Blood tubes travel lying down in a drone's sample box and must neither roll nor knock together, even in a hard landing.
- Tubes: 16 x 100 mm (ISO 6710), up to 112 mm long with the cap. Ten to a box, in two equal layers.
- Box inside: 146 x 148 mm, narrowed to 144 mm halfway along its length. Along one 146 mm side, a step reaches 4 mm in from the wall and 8 mm up.
- In the middle of one 148 mm end, a round finger cup 44 mm across bulges 10 mm inward.
- The lid's skirt comes down to 52 mm above the box's floor at both ends.
- Staff lift the layers out by hand to make room for bags or a cool pack.
- 20 a year.

Soft foam can hold a tube by friction alone, so each layer has a flat 20 mm sheet with slots right through, laser-cut and with no lid or clips of its own. That is 4 mm more than a tube's 16, but the slots of both layers lie over each other: with nothing between them, a slip of 4 mm would let an upper tube knock against the one below. So a plain 5 mm sheet of the same foam and outline, but without slots, is glued under each slotted one. Both layers go in with this floor down, and it keeps upper and lower tubes apart even if they slip. To free a tube, staff lift the layer out and bend it back, which opens the slots.

One layer is thus 25 mm thick, and two take 50 of the 52 mm below the lid's skirt. They lie loose, so they lift out easily, but can hop by only 2 mm in a hard landing; without the floors it would be 12 mm.

Five slots, 15 x 112 mm, grip a 16 mm tube with 1 mm of squeeze and leave room for the cap. At a pitch of 25 mm there is 10 mm of foam between slots.

The sheet is 146 x 140 mm. Being narrower by 4 mm on both sides, it clears the step, and either face of a sheet can take the glue. A notch 44 wide and 10 deep fits round the finger cup, and the slots are shifted 5 mm away from it, which leaves 10.5 mm of foam at both ends.

The part in CadQuery (millimetres):

```python
"""Box liner. Holds five sample tubes lying down. Two lie on each other, and lift out for bags or a cool pack."""

import cadquery as cq

WALL = 2
BOX_L = 154
BOX_W = 156
BOX_WALL = 4
CUP_D = 40
CUP_DEPTH = 12
LINER_T, LINER_FLOOR = 25, 5  # a slotted 20 mm sheet, glued on a plain one that keeps the two layers' tubes apart
BOX_KEY = (6, 8)
TUBE_SLOT, TUBE_PITCH = (112, 15), 25  # grips a 16 x 100 blood tube with its cap (ISO 6710)
ON_FLOOR = (True, True, False)

liner = (
    cq.Workplane("XY")
    .box(BOX_L - 2 * BOX_WALL, BOX_W - 2 * (BOX_KEY[0] + WALL), LINER_T, centered=ON_FLOOR)
    .edges("|Z")
    .fillet(3)
)
cup = cq.Workplane("XY", origin=(-BOX_L / 2, 0, 0)).box(
    2 * (CUP_DEPTH + WALL), CUP_D + 2 * WALL, LINER_T, centered=ON_FLOOR
)
slots = (
    cq.Workplane("XY", origin=(5, 0, LINER_FLOOR))
    .rarray(TUBE_PITCH, 1, 5, 1)
    .box(TUBE_SLOT[1], TUBE_SLOT[0], LINER_T, centered=ON_FLOOR)
    .edges("|Z")
    .fillet(3)
)

result = liner.cut(cup).cut(slots)
```
